- Job: joins an air piston to a gear rack, and slides through a bush and seal at up to 200 mm/s.
- Datum: the rack's rear face, on the rod's axis.
- Rack, ahead of the datum: socket 12 H7, 24 mm deep, then M10 thread to 40 mm. A 6 m6 cross pin sits 16.5 mm deep. The joint is tightened to 10 kN and may have no play.
- Piston, behind the datum: seats at 125 mm. Its hole is 11 mm and its web 9 mm thick, with an 11 × 1.5 mm O-ring inside. A 2 mm washer and an M10 nut 11.4 mm high follow.
- Bush and seal: 16 mm bore, fitted over the piston end.
- Load: 3.9 kN, push and pull, on the rack's pitch line, 11.5 mm off the rod's axis. The cross pin lies square to that offset.
- Surroundings: damp air, food-grade grease.
- Quantity: 200 a year.

A sliding rod in damp air needs a smooth, stainless surface, so this is 420 steel, turned at both ends and ground to 15.96 mm for 0.04 mm of play in the bush.

The shoulders are 125 mm apart. Ahead of the front one, an 11.96 mm tenon centres in the socket, and the M10 stud beyond it pulls the shoulder tight. The pin hole leaves the smallest section, 43.8 mm²: even if clamp and drive loads add in full, 13,900 / 43.8 = 317 MPa. The load's offset also bends the joint, by 3,900 × 11.5 = 44,850 N mm. If the tenon took all of that, with no help from the shoulder, it would add 44,850 / 135 mm³ = 332 MPa, 649 MPa in all. Annealed 420 yields at about 345 MPa, so the rod must be hardened and tempered to 30–34 HRC, for a yield above 700 MPa; it can still be drilled and reamed. That hole is reamed to 5.99 mm with the rack screwed on, so both holes line up and the pin presses into both.

At the rear, a 10.97 mm journal carries the piston. Its relief ends 11 mm from the shoulder, level with the washer, so the whole nut stands on thread. The 24 mm end passes the nut by 1.6 mm. A 30° lead-in on the rear shoulder spares the seal.

The part in build123d (millimetres):

```python
"""Piston rod."""

from collections import namedtuple
from math import radians, tan
from build123d import *

Bore = namedtuple("Bore", "d depth drill drilled mouth pitch", defaults=[None])
BLOCK_L = 143
LEAD_L, LEAD_ANGLE = 1, 30  # the rod's lead-in for the seal
LEAD_RISE = LEAD_L * tan(radians(LEAD_ANGLE))
ROD_D, ROD_PLAY = 16, 0.04
EDGE = 0.3
SPIGOT_L = 4.5
PISTON_L = 17
PISTON_HOLE_D = 11  # its O-ring clears the rod's thread
BUMPER_T = 5
BUMPER_SEAT = 3
NUT_SEAT = 5
PISTON_WEB = PISTON_L - BUMPER_SEAT - NUT_SEAT
BUMPER_PROUD = BUMPER_T - BUMPER_SEAT
PISTON_X = BLOCK_L - SPIGOT_L - BUMPER_PROUD - PISTON_L
NUT_WASHER = (10.5, 20, 2)
RACK_GAP = 2.5  # from the front of the cylinder's body, with the rod drawn in
SOCKET = Bore(12, 24, 11.8, 25, 13)  # H7, centres the rod
SOCKET_THREAD = Bore(10, 40, 8.5, 43, 11, 1.5)  # M10 beyond the socket, draws the rack onto the rod's shoulder
PIN_D = 6
PIN_AT = 16.5
PIN_HOLE_D = PIN_D - 0.01
ROD_L = RACK_GAP + PISTON_X + BUMPER_SEAT  # between its shoulders
TENON_D, TENON_L, TENON_END = SOCKET.d - 0.04, 23, 37  # the plain length, and the end of its stud
JOURNAL_D = PISTON_HOLE_D - 0.03
STUD_D = SOCKET_THREAD.d
STUD_L = 24
RELIEF_D, RELIEF_W = 7.7, 3
RELIEF_AT = PISTON_WEB + NUT_WASHER[2] - RELIEF_W  # the whole nut stands on thread


def half_section(*points):
    """The (radius, z) outline of a round piece."""
    with BuildSketch(Plane.XZ) as section:
        with BuildLine():
            Polyline(*points, close=True)
        make_face()
    return section.sketch


def rod_end(journal_d, relief, end):
    """(radius, distance from the shoulder) along a journal, its thread relief and its M10 stud."""
    journal, neck, stud = journal_d / 2, RELIEF_D / 2, STUD_D / 2
    return [(journal, 0), (journal, relief - (journal - stud)), (stud, relief), (neck, relief), (neck, relief + RELIEF_W),
            (stud, relief + RELIEF_W), (stud, end - 1), (stud - 1, end)]


def rod_front():
    """(radius, z) from the end of the rack's stud to the running face; the rack's shoulder is z = 0."""
    r = (ROD_D - ROD_PLAY) / 2
    return [*[(radius, -z) for radius, z in rod_end(TENON_D, TENON_L, TENON_END)[::-1]], (r - EDGE, 0), (r, EDGE)]


def rod_rear():
    """(radius, z) from the running face, with its lead-in for the seal, to the end of the piston's stud."""
    r = (ROD_D - ROD_PLAY) / 2
    return [(r, ROD_L - LEAD_L), (r - LEAD_RISE, ROD_L), *[(radius, ROD_L + z) for radius, z in rod_end(JOURNAL_D, RELIEF_AT, STUD_L)]]


with BuildPart() as rod:
    revolve(half_section((0, -TENON_END), *rod_front(), *rod_rear(), (0, ROD_L + STUD_L)), Axis.Z)
    with Locations(Plane((0, 0, -PIN_AT), z_dir=(0, 1, 0))):
        Cylinder(PIN_HOLE_D / 2, ROD_D, mode=Mode.SUBTRACT)

result = rod.part
```
